- Hand-turned cap that opens and shuts a small air inlet on a vacuum pump.
- Datum: the flat face on the pump's fitting that the cap stops against.
- Fitting above the datum: a collar 11.2 mm across, up to 2 mm; a 9 x 1.5 O-ring centred 3.1 mm up in a 9 mm groove; M10 x 1 thread from 4.2 to 12.5 mm.
- In the fitting's end sits a rubber check valve. Its flange is 6.2 mm across with a 2.4 mm hole, and its top is 11 mm up. The fitting's bore above it is 6 mm across.
- Shut: no air may reach the valve's hole. One turn open: air must flow freely; the inlet behind is a 0.6 mm hole.
- Must hold its setting against vibration.
- Fingers only; solvent vapour nearby.
- 1,500 a year.

The seal is made on rubber that is already there. A small lip inside the cap, 3.3 mm across its inner edge, reaches down to 10.7 mm and presses 0.3 mm into the valve's flange when the cap stops. One turn lifts it 1 mm, which leaves a 0.7 mm gap.

Air comes in through two 1.2 mm holes in the roof, outside the lip. Together they are 2.3 mm², eight times the 0.6 mm hole behind, so the cap never throttles the flow.

The skirt's bore is about 11.6 mm and squeezes the O-ring from 1.5 to 1.32 mm. That 12% is enough drag to hold a setting and still turn by hand.

Outside it is 15 mm across and 16 high, with a rounded top. It is moulded in PVDF, thread included.

The part in build123d (millimetres):

```python
"""Ballast cap."""

from math import radians, tan
from build123d import *

UP = (Align.CENTER, Align.CENTER, Align.MIN)
CUT = Mode.SUBTRACT
DRAFT = 1
CAP_D = 15
CAP_L = 16
CAP_ROOF = 13.5
BALLAST_D = 10
CAP_GLAND = 1.32
CHECK_T = 1.5
CHECK_Z = 9.5


def round_corners(section, outline):
    for r, z, radius in (corner for corner in outline if len(corner) == 3):
        fillet(section.vertices().sort_by_distance((r, z))[0], radius)


def turned(*outline):
    """A solid of revolution about z from (radius, height) corners; a third number rounds the corner."""
    with BuildPart() as solid:
        with BuildSketch(Plane.XZ) as section:
            Polygon(*[corner[:2] for corner in outline], align=None)
            round_corners(section, outline)
        revolve(axis=Axis.Z)
    return solid.part


def tapered(d, start, end, draft=DRAFT):
    """A drafted round of diameter d at height start, narrowing toward end."""
    return turned((0, start), (d / 2, start), (d / 2 - abs(end - start) * tan(radians(draft)), end), (0, end))


r, skirt, lip = BALLAST_D / 2, BALLAST_D / 2 - 0.5 + CAP_GLAND, CHECK_Z + 0.8 * CHECK_T
with BuildPart() as cap:
    add(tapered(CAP_D, 0, CAP_L))
    fillet(cap.edges().sort_by(Axis.Z)[-1], 1.5)
    add(turned((0, 0), (skirt + 0.03, 0), (skirt - 0.03, 5), (r, 5), (r, CAP_ROOF), (2.7, CAP_ROOF), (2.65, lip), (1.65, lip), (1.55, CAP_ROOF), (0, CAP_ROOF)), mode=CUT)
    with PolarLocations(3.8, 2):  # air holes
        Cylinder(0.6, CAP_L, align=UP, mode=CUT)

result = cap.part
```
